This is the side member of a rocking two-wheel unit: it holds one wheel's axle and drive. 144 a year. Datum is the axle's axis, x toward the gearbox, y up, in mm.

Inner face:
- two cross beams at x = ±215, ends 50 × 200, M20 threads at y = ±44, ±80, 20 dowel at y = 0
- gearbox at x = 340: pilot 160 × 14, four M12 on 215 at 45°

Outer face:
- axle flange 185.88, sixteen M16 on 160 from 11.25°
- idler pin 40.04 at x = 217.5
- needle bearing 85 × 25 at x = 340
- gear case, radius 170 round the axle and 92 round the gearbox; M8 at (−160, 0), (422, 0), (−98.5, ±126), (36.7, ±155.7), (197.8, ±117.8), (358.8, ±79.8); 10 dowel at radius 160, 154°

The wheel presses with 131 kN, 223 outside the outer face. Stay within 180 below the axis; the floor is at 200.

The wheel hangs outside this plate, so its load twists the plate between axle and beams. With 49 mm of thickness the lever is 223 + 24.5 mm, and each side takes 131 × 0.2475 / 2 = 16.2 kN m. At the beam's edge the plate is about 235 mm high: 3.4 × 16.2 × 10⁶ / (235 × 49²) = 98 MPa of shear, modest for S355.

It is flame cut from 50 mm plate, ground flat, then milled and bored, so all bearing and gear centres come from one datum.

The outline wraps its neighbours: 170 mm radius at the axle, which also backs the gear case, and corners rounded about the gearbox's outer screws.

The axle flange sits in a 10 mm deep recess that takes the shear off its screws. The beam screws' heads are sunk, as the idler gear turns over those at x = 215, only 3 mm off the outer face. At x = 215 the dowel comes in from behind and the idler pin from the front, with 6 mm of steel between them.

CAD program (CadQuery, mm):

```python
"""Cheek. One side of the rocker, and the back of the gear case."""

import math
import cadquery as cq

EDGE_BREAK = 0.5  # at 45 degrees, on the cut edges that a hand meets, where a piece is too large to tumble
PRESS = 0.04
CHEEK_T = 49
BEAM_Y = 215
BEAM_BOLTS = (-80, -44, 44, 80)
DOWEL = (20, 40)
MODULE = 5
GEAR_TEETH = 57
IDLER_TEETH = 30
PINION_TEETH = 19
IDLER_AT = MODULE * (GEAR_TEETH + IDLER_TEETH) / 2
MOTOR_AT = IDLER_AT + MODULE * (IDLER_TEETH + PINION_TEETH) / 2
CASE_RS = (170, 92)
CASE_RIM = 20
CASE_DOWEL = (10, 30)
CHEEK_CORNERS = [(MOTOR_AT + 76, 76, 24), (-BEAM_Y - 10, 85, 20)]
AXLE_FLANGE = (186, 30)
AXLE_SEAT = 10
AXLE_SEAT_RELIEF = (100, 1)
AXLE_BOLTS = (16, 160, 11.25)
IDLER_PIN_D = 40
IDLER_PIN_SEAT = 22
GEARBOX_PILOT = (160, 15)
GEARBOX_BOLTS = (4, 215, 45)
GEARBOX_TAP = 27
NEEDLE = (70, 85, 25)
NEEDLE_SHOULDER = 76
NEEDLE_SEAT = (NEEDLE[1] - PRESS, NEEDLE[2])  # pressed in, the bearing closes by 0.03
PITCH = {3: 0.5, 4: 0.7, 5: 0.8, 6: 1, 8: 1.25, 10: 1.5, 12: 1.75, 16: 2, 20: 2.5, 36: 4}
CLEAR = {3: 3.4, 4: 4.5, 5: 5.5, 6: 6.6, 8: 9, 10: 11, 12: 13.5, 16: 17.5, 20: 22}
COUNTERBORE = {6: (11, 7), 8: (15, 9), 10: (18, 11), 16: (26, 17), 20: (33, 21)}
LEAD_IN, DRILL_POINT = 1, 140


def polar(radius, angle, x=0, y=0):
    return x + radius * math.cos(math.radians(angle)), y + radius * math.sin(math.radians(angle))


def bolt_circle(count, circle, first, at=(0, 0)):
    return [polar(circle / 2, first + 360 * k / count, *at) for k in range(count)]


def both_sides(points):
    return [(s * x, y) for s in (1, -1) for x, y in points]


def revolved(points):
    """A solid of revolution about z from its half section (r, z)."""
    return cq.Workplane("XZ").polyline(points).close().revolve(360, (0, 0, 0), (0, 1, 0)).val()


def sink(part, places, section):
    cutter = revolved([(0, 0), *section, *([(0, section[-1][1])] if section[-1][0] else [])])
    return part.pushPoints(places).cutEach(lambda loc: cutter.moved(loc), True)


def seat(part, places, d, depth):
    """A fitting bore with its lead-in."""
    return sink(part, places, [(d / 2 + LEAD_IN, 0), (d / 2, -LEAD_IN), (d / 2, -depth)])


def point_length(d):
    return d / 2 / math.tan(math.radians(DRILL_POINT / 2))


def core_diameter(d):
    return round(d - PITCH[d] + 0.01, 1)


def tapped(part, places, d, depth):
    """A blind thread, drilled three pitches deeper."""
    core, floor = core_diameter(d), depth + 3 * PITCH[d]
    return sink(part, places, [(d / 2, 0), (d / 2, -depth), (core / 2, -depth), (core / 2, -floor), (0, -floor - point_length(core))])


def tangent_angle(a, b):
    return math.degrees(math.atan2(b[1] - a[1], b[0] - a[0]) - math.acos((a[2] - b[2]) / math.dist(a[:2], b[:2])))


def belt(*circles):
    """The outline drawn tight round circles (x, y, r), given anticlockwise."""
    ends = circles[1:] + circles[:1]
    angles = [tangent_angle(a, b) for a, b in zip(circles, ends)]
    x, y, r = circles[0]
    outline = cq.Workplane("XY").moveTo(*polar(r, angles[0], x, y))
    for (x, y, r), start, end in zip(ends, angles, angles[1:] + angles[:1]):
        sweep = (end - start) % 360
        outline = outline.lineTo(*polar(r, start, x, y)).threePointArc(polar(r, start + sweep / 2, x, y), polar(r, end, x, y))
    return outline.close()


def case_screws():
    big, small = (r - CASE_RIM / 2 for r in CASE_RS)
    angle = -tangent_angle((0, 0, big), (MOTOR_AT, 0, small))
    a, b = polar(big, angle), polar(small, angle, MOTOR_AT)
    half = [polar(big, 128), a, ((a[0] + b[0]) / 2, (a[1] + b[1]) / 2), b]
    return [(-big, 0), *half, (MOTOR_AT + small, 0), *((x, -y) for x, y in reversed(half))]


CASE_DOWEL_AT, CASE_TAP = polar(CASE_RS[0] - CASE_RIM / 2, 154), 20
CHEEK_BOLTS = [(s * BEAM_Y, y) for s in (1, -1) for y in BEAM_BOLTS]
CHEEK_DOWELS = both_sides([(BEAM_Y, 0)])
CHEEK_TOOLING = [case_screws()[k] for k in (1, 3, 7, 9)]

TOP = cq.Workplane("XY", origin=(0, 0, CHEEK_T))
UNDER = cq.Workplane(cq.Plane(origin=(0, 0, 0), xDir=(1, 0, 0), normal=(0, 0, -1)))


def cheek_outline():
    hub, (far, near) = (0, 0, CASE_RS[0]), CHEEK_CORNERS
    low = lambda c: (c[0], -c[1], c[2])
    return belt(hub, low(far), far, hub, near, low(near))


cheek = cheek_outline().extrude(CHEEK_T).faces("|Z").edges().chamfer(EDGE_BREAK)

# the face towards the gears
cheek = cheek.copyWorkplane(TOP)
cheek = seat(cheek, [(0, 0)], AXLE_FLANGE[0], AXLE_SEAT)
cheek = (
    cheek.pushPoints([(0, 0)])
    .hole(AXLE_SEAT_RELIEF[0], AXLE_SEAT + AXLE_SEAT_RELIEF[1])
    .pushPoints(bolt_circle(*AXLE_BOLTS))
    .hole(16)
    .pushPoints(CHEEK_BOLTS)
    .cboreHole(CLEAR[20], *COUNTERBORE[20])
    .pushPoints([(MOTOR_AT, 0)])
    .hole(NEEDLE_SHOULDER)
)
cheek = seat(cheek, [(IDLER_AT, 0)], IDLER_PIN_D, IDLER_PIN_SEAT)
cheek = seat(cheek, [(MOTOR_AT, 0)], *NEEDLE_SEAT)
cheek = tapped(cheek, case_screws(), 8, CASE_TAP)
cheek = cheek.pushPoints(CHEEK_TOOLING).hole(core_diameter(8))
cheek = seat(cheek, [CASE_DOWEL_AT], CASE_DOWEL[0], CASE_DOWEL[1] / 2)

# the face towards the beams and the gearbox
cheek = cheek.copyWorkplane(UNDER)
cheek = seat(cheek, CHEEK_DOWELS, DOWEL[0], DOWEL[1] / 2 + 1)
cheek = seat(cheek, [(MOTOR_AT, 0)], *GEARBOX_PILOT)
cheek = tapped(cheek, bolt_circle(*GEARBOX_BOLTS, (MOTOR_AT, 0)), 12, GEARBOX_TAP)

result = cheek
```
